- Handle of the pin with which gym users choose a weight; it is pulled out and pushed in hundreds of times a day.
- Datum: the knob's inner face, toward the weights.
- The pin is plain steel bar, 9.525 mm across, and enters on the knob's axis.
- A ring magnet, 20 mm outside, 10 mm inside and 5 mm thick, is glued to the inner face round the pin and holds the pin in place.
- Pull by two or three fingers, up to 100 N, often with sweaty hands.
- Disinfectant several times a day.
- One per machine, 100 machines a year.

Sweat and disinfectant would get under a plating once it wore, so the knob is solid stainless steel 303, turned and polished.

It is 25.4 mm across and 36 mm long. The inner face covers the 20 mm magnet with a 2.7 mm rim. Between 10 and 24 mm from that face the knob is waisted to 16 mm, so the fingers pull against a shoulder and not by friction alone.

The pin is glued into a blind bore, 9.6 mm wide and 20 mm deep. That gives about 600 mm² of bond, so 100 N loads the glue with under 0.2 MPa. At the waist, 3.2 mm of wall remains round the bore. All of it is lathe work, with the outer ends chamfered 0.5 mm. The waist's two rims, 10 and 24 mm from the inner face, are rounded to a 1 mm radius, because sharp ones would cut into fingers that pull with up to 100 N.

CAD program (CadQuery, mm):

```python
"""Selector knob."""

import cadquery as cq

SELECTOR_GRIP = 20
KNOB_D = 25.4
KNOB_L = 36
KNOB_BORE = 9.6
WAIST_D = 16
WAIST = (10, 24)
BREAK = 0.5
RIM_R = 1  # the waist's rims, which the fingers pull against

waist = (
    cq.Workplane("XY")
    .workplane(offset=WAIST[0])
    .circle(KNOB_D / 2)
    .circle(WAIST_D / 2)
    .extrude(WAIST[1] - WAIST[0])
)

knob = (
    cq.Workplane("XY")
    .circle(KNOB_D / 2)
    .extrude(KNOB_L)
    .faces("<Z or >Z")
    .edges()
    .chamfer(BREAK)
    .cut(waist)
    .faces("|Z exc (<Z or >Z)")  # the waist's shoulders
    .edges(cq.selectors.RadiusNthSelector(-1))  # their outer rims
    .fillet(RIM_R)
    .faces("<Z")
    .workplane(origin=(0, 0, 0))
    .hole(KNOB_BORE, SELECTOR_GRIP)
)

result = knob
```
